- Pane in the front of a liquid handler. Users watch the pipetting head through it, and it keeps hands away from the head.
- Datum: the machine's middle in x, the bench in z.
- The pane lies on the outside of a 3 mm ABS cover. The cover's opening spans x ±203.5 and reaches from the bench to z 184, with upper corners of 36 mm radius.
- M3 screws pass through the cover at (-209, 141), (0, 191) and (209, 141), with nuts behind.
- A deck with plates and tip racks slides out underneath, up to z 108.5. The user needs some room above it.
- Raised tips hang from z 150 down to 119.
- Room temperature, 15 to 35 °C. Outside surfaces should stand wiping with 70% ethanol.
- 150 a year.

Clear sight at 150 a year points to flat sheet: 3 mm tinted acrylic, laser-cut, with through cuts only. Acrylic misses one request, since alcohol crazes it; the pane may be wiped with soapy water only.

- **Height:** the lower edge is at z 133, which leaves 24.5 mm above the tallest load on the deck. The top is at z 199, so the pane laps the cover by 15 mm there.
- **Hands:** the pane alone doesn't keep them away from the head. Fingers fit through the gap under it, which is 24.5 mm over tip racks and more over plates, and the raised tips hang 14 mm below the pane's edge. A lower pane can't close the gap, since the loads pass there. So the front cover's designer is asked for a clear hood that opens, over the deck, which slides out 260 mm in front of the cover. Inside, the hood is at least 270 mm deep, 440 mm wide and 205 mm high over the bench, so that it goes round the pane and meets the cover. It is closed down to the bench, since the deck also runs back and leaves the opening free. The control board's designer is asked for a switch that stops all motors while the hood is open. The rear cover has the same opening without a pane, and the deck runs out 117 mm behind it. Its designer is asked for a fixed hood, at least 127 mm deep, 408 mm wide and 190 mm high inside, and closed in the same way. With 3 mm walls it ends at x ±207, short of the USB socket, which begins at x 210.5. The wall on that side has a cut-out 85 mm deep and 78 mm high, which the deck motor's housing and the beam beside it fill. The pane needs no change for either hood, but the motors mustn't run until both hoods and the switch are fitted.
- **Width:** 434 mm, a lap of 13.5 mm at each side. The 50 mm upper corners follow the opening's 36 mm ones and keep the lap nearly even. The lower corners have 3 mm.
- **Holes:** 3.8 mm for M3 screws. Acrylic and ABS expand differently, by roughly 0.2 mm between the outer screws over 20 K, and a screw that pressed on the hole's wall could start a crack. The holes' centres lie 8 mm from the edge, which leaves 6.1 mm of material.

The part in build123d (millimetres):

```python
"""Window. Drawn flat: x runs from the machine's middle, y runs up from the lower edge (z 133 over the bench), and the face on z = 0 lies on the cover."""

from build123d import *

WIDE_M3 = 3.8
WINDOW_X, WINDOW_Z, WINDOW_R, WINDOW_T = 217, (133, 199), 50, 3
WINDOW_SCREWS = [(-209, 141), (0, 191), (209, 141)]


def drill(points, d, depth=None, z=0, face=None):
    """Holes in the part being built, from height z or from a face; a thread is drawn at its major diameter."""
    with Locations(face or Plane.XY.offset(z)), Locations(*points):
        Hole(d / 2, depth)


low, high = WINDOW_Z
with BuildPart() as window:
    with BuildSketch() as pane:
        Rectangle(2 * WINDOW_X, high - low, align=(Align.CENTER, Align.MIN))
        fillet(pane.vertices().group_by(Axis.Y)[-1], WINDOW_R)
        fillet(pane.vertices().group_by(Axis.Y)[0], 3)
    extrude(amount=WINDOW_T)
    drill([(x, z - low) for x, z in WINDOW_SCREWS], WIDE_M3)

result = window.part
```
